Both wooden handles of a hand plane are held down by a nut sunk in their tops. The same nut serves both.
- Seat: flat, at the bottom of an 11.5 mm counterbore that is 16 to 17 mm deep, round a 7 mm bore.
- Rod: M6, standing 7 mm above the seat.
- The wood may shrink by 2 mm, after which the nut must still tighten.
- Turned from above with a flat screwdriver; nothing else reaches it.
- The top is in view and under the user's palm.
- Holds the tightening force plus about 140 N of handling load, without sinking into hardwood.
- Two per plane: 20,000 a year.

At 20,000 a year, a part that leaves the bar nearly finished pays. The nut is turned from brass C360, drilled, tapped, domed and slotted, then polished, because its top shows.

It is 11 mm across, 0.25 mm clear all round in the counterbore, so it fills the hole and bears on all the wood there is round the bore. At 17 mm long it brings the screwdriver slot up to the surface. The top 1.5 mm is domed for the palm.

The rod enters 7 mm, but the thread is 10.5 mm deep, so the nut can follow 2 mm of shrinkage without bottoming. The drill's point ends at 13.6 mm. The slot, 1.2 mm wide and 2 mm deep, leaves 1.4 mm of metal above it, so the hole stays closed.

The model, in CadQuery:

```python
"""Barrel nut."""

import math

import cadquery as cq

PITCH = {4: 0.7, 5: 0.8, 6: 1, 8: 1.25}
ROD_D = 6
NUT_D = 11
NUT_DOME = 1.5
NUT_L = 17
NUT_IN = 7
NUT_SPARE = 2  # take-up for wood that shrinks
SLOT_CUT, SLOT_DEPTH = 1.2, 2  # screwdriver slots


def turned(profile):
    """A solid of revolution about z from a closed profile on XZ."""
    return profile.revolve(360, (0, 0, 0), (0, 1, 0))


def tap_depths(d, screw_in):
    """Depths of thread and of drilling for a screw that goes so far in."""
    return screw_in + 1.5 * PITCH[d], screw_in + 3 * PITCH[d] + 0.1


def tapped(d, screw_in):
    """A blind tapped hole, up from z = 0."""
    thread, drill = tap_depths(d, screw_in)
    core = (d - PITCH[d]) / 2
    return turned(
        cq.Workplane("XZ")
        .polyline([(0, -2), (d / 2, -2), (d / 2, thread), (core, thread), (core, drill), (0, drill + 0.6 * core)])
        .close()
    )


def screwdriver_slot(top):
    return cq.Workplane("XY").box(30, SLOT_CUT, 2 * SLOT_DEPTH).translate((0, 0, top))


r = NUT_D / 2
dome_r = (r**2 + NUT_DOME**2) / (2 * NUT_DOME)
half = math.asin(r / dome_r) / 2  # angle from the axis to the middle of the dome's arc

part = turned(
    cq.Workplane("XZ")
    .moveTo(0, NUT_L)
    .lineTo(0, 0)
    .lineTo(r - 0.3, 0)
    .lineTo(r, 0.3)
    .lineTo(r, NUT_L - NUT_DOME)
    .threePointArc((dome_r * math.sin(half), NUT_L - dome_r * (1 - math.cos(half))), (0, NUT_L))
    .close()
)

result = part.cut(tapped(ROD_D, NUT_IN + NUT_SPARE)).cut(screwdriver_slot(NUT_L))
```
